Job: carry one road wheel of a small tracked rover on its swinging arm.

Take the arm's outer face as zero, outward positive. The arm is 3 mm thick and has a 5.2 mm hole for this part. The wheel turns on two ball bearings with 6 mm bores. Their outer faces lie at 16.9 and 37.1 mm, and the inner rings are 7.2 mm across there, with thin shields just outside them. The wheel should keep about 0.4 mm of end play.

Until the arm meets its upper stop, the ground pushes up with at most 33 N at 27 mm. Crews change wheels at the bench with ordinary hand tools, and the part must not spin while they do. Dust and damp grass are normal. We need 4,000 a year.

The load is modest: 33 x 27 = 891 N mm at the arm. A 7 mm rod with a tapped M3 hole in it sees 27 MPa there, and about 38 MPa at its cross hole if that stands upright, so the bearings settle the sizes.

The 7 mm body runs 16.9 mm out from the arm and ends in a shoulder that touches only the inner ring, inside the shield. The journal is 5.98 mm and 20.6 mm long, the bearings' 20.2 plus the end play. A screw and washer on its end keep the wheel on.

At the root a 5 mm pilot centres the axle in the arm. It is 2.8 mm long, 0.2 less than the arm, so the root screw's washer clamps the arm and not the pilot. Both ends are tapped M3, 8 mm deep. A 3 mm cross hole, 12.4 mm from the arm, takes a tommy bar that holds the axle against either screw. Turned from stainless 303.

CAD program (build123d, mm):

```python
"""Wheel axle."""

from build123d import *

SHEET = 2
LEAD_IN = 0.3
TRACK_Y = 115
WHEEL_SPACER_L = 15
WHEEL_BEARING = dict(bore=6, outer=10, width=3, flange=11.2, lip=0.6, land=0.6)  # MF106ZZ
PLATE_OUT = 80
ARM_T, ARM_IN = 3, PLATE_OUT + 5
ARM_OUT = ARM_IN + ARM_T
AXLE_D = 7
JOURNAL_D = 5.98
PILOT_D = 5
END_PLAY = 0.4
AXLE_THREAD = 8
WHEEL_HALF = WHEEL_SPACER_L / 2 + SHEET + WHEEL_BEARING["lip"]  # over the bearings' flanges
JOURNAL_L = 2 * WHEEL_HALF + END_PLAY
AXLE_SHOULDER_Y = TRACK_Y - WHEEL_HALF
TOMMY_D = 3
TOMMY_FROM_SHOULDER = 4.5


def turned(*points):
    """The half section through (r, z) points, to be revolved about Z."""
    with BuildSketch(Plane.XZ) as section:
        with BuildLine():
            Polyline(*points, close=True)
        make_face()
    return section.sketch


def journal(post_l):
    """From the shoulder that the inner bearing stands against to the axle's end."""
    end = post_l + JOURNAL_L
    return (AXLE_D / 2, post_l), (JOURNAL_D / 2, post_l), (JOURNAL_D / 2, end - LEAD_IN), (JOURNAL_D / 2 - LEAD_IN, end)


PILOT_L = ARM_T - 0.2
WHEEL_AXLE = ((PILOT_D / 2 - LEAD_IN, -PILOT_L), (PILOT_D / 2, LEAD_IN - PILOT_L), (PILOT_D / 2, 0), (AXLE_D / 2, 0), *journal(AXLE_SHOULDER_Y - ARM_OUT))
TAP_DRILL_DEPTH = AXLE_THREAD + 2


def tommy_z(outside):
    return outside[-1][1] - JOURNAL_L - TOMMY_FROM_SHOULDER


outside = WHEEL_AXLE

near, far = outside[0][1], outside[-1][1]
blind = ((1.5, 0), (1.5, AXLE_THREAD), (1.25, AXLE_THREAD), (1.25, TAP_DRILL_DEPTH), (0, TAP_DRILL_DEPTH + 0.75))
with BuildPart() as part:
    revolve(turned(*[(r, near + z) for r, z in blind[::-1]], *outside, *[(r, far - z) for r, z in blind]), Axis.Z)
    with Locations(Location((0, 0, tommy_z(outside)), (0, 90, 0))):
        Hole(TOMMY_D / 2)

result = part.part
```
